Two spring leaves in a toy's reversing switch rest against a common contact, joined to the cells' minus pole. This part is that contact.

Datum: the axis of its one fixing screw, at the level where the leaves touch; y toward the control's end wall.

- Screw: 2.3 mm, from below, into a boss 4.6 mm across whose face is 0.4 mm above the datum.
- Leaves: 2.5 mm wide, centred at x ±7.25, coming from −y and ending at y +0.3. Each presses upward with about 1 N.
- Push-buttons' pins, 1.5 mm thick, move at x ±7.25, y −3.2 and must stay clear.
- End wall at y +2.4; side walls beyond x ±14. The part must not turn on its screw.
- One thin wire is soldered on before assembly.
- Current: 0.4 A. Needed: 100,000 a year.

All contact points lie in one plane, so a flat blank does the job, stamped from 0.4 mm brass with no bend. Brass conducts and solders well, and here it needs no spring of its own.

The arms are 1.6 mm wide and reach 12 mm to either side, so they cross both leaves and, with the bar square, lie over 1 mm from the buttons' pins. From the edge of the middle eye to a leaf is about 4 mm. There 1 N gives 4 / 0.043 = 93 MPa and bends the arm by about 0.02 mm, so the contact stays put.

The eye round the screw is 6.6 by 4.4 mm. Its straight back edge lies 0.2 mm from the end wall. As the screw is driven, the bar can turn by 0.2 / 3 = 0.067, or about 4°, before the end of that edge meets the wall and stops it. At the leaves this shifts the arms by 0.5 mm: they still cross both leaves, and the nearer pin is still clear by about 0.6 mm. But the bar must not turn, and so the wall alone misses that need: a fork on the screwdriver's guide must hold both arms square until the screw is tight. After that the screw clamps the bar to its boss, and the leaves, which press along the screw, don't turn it. A 0.8 mm hole near one arm's tip takes the wire, well away from the screw.

The part in build123d (millimetres):

```python
"""Minus bar."""

from build123d import *

SCREW_HOLE = 2.4
LEAF_TIP_Y = 35.3
BAR_T, BAR_W, BAR_L, BAR_SCREW_Y, BAR_EYE_W, BAR_EYE_L = 0.4, 1.6, 24, 35, 6.6, 4.4
BAR_SOLDER_X = -11
SOLDER_HOLE = 0.8


def rounded_outline(corners):
    with BuildSketch() as flat:
        Polygon(*[corner[:2] for corner in corners], align=None)
        for x, y, radius in corners:
            if radius:
                fillet(flat.vertices().sort_by_distance((x, y, 0))[0], radius)
    return flat.sketch


def mirrored(corners):
    return corners + [(-x, y, radius) for x, y, radius in corners[::-1]]


def bar_outline():
    """Corners about the screw: the eye's back bears on the end wall, and an arm lies over each leaf's tip."""
    eye_x, eye_y, tip = BAR_EYE_W / 2, BAR_EYE_L / 2, LEAF_TIP_Y - BAR_SCREW_Y
    return mirrored([(eye_x, -eye_y, 0.2), (eye_x, tip - BAR_W, 0.3), (BAR_L / 2, tip - BAR_W, 0.3), (BAR_L / 2, tip, 0.3), (eye_x, tip, 0.3), (eye_x, eye_y, 0.3)])


def bar_solder_eye():
    return BAR_SOLDER_X, LEAF_TIP_Y - BAR_SCREW_Y - BAR_W / 2


corners = bar_outline()
solder_eye = bar_solder_eye()
thickness = BAR_T

with BuildPart() as part:
    with BuildSketch():
        add(rounded_outline(corners))
        Circle(SCREW_HOLE / 2, mode=Mode.SUBTRACT)
        with Locations(solder_eye):
            Circle(SOLDER_HOLE / 2, mode=Mode.SUBTRACT)
    extrude(amount=thickness)

result = part.part
```
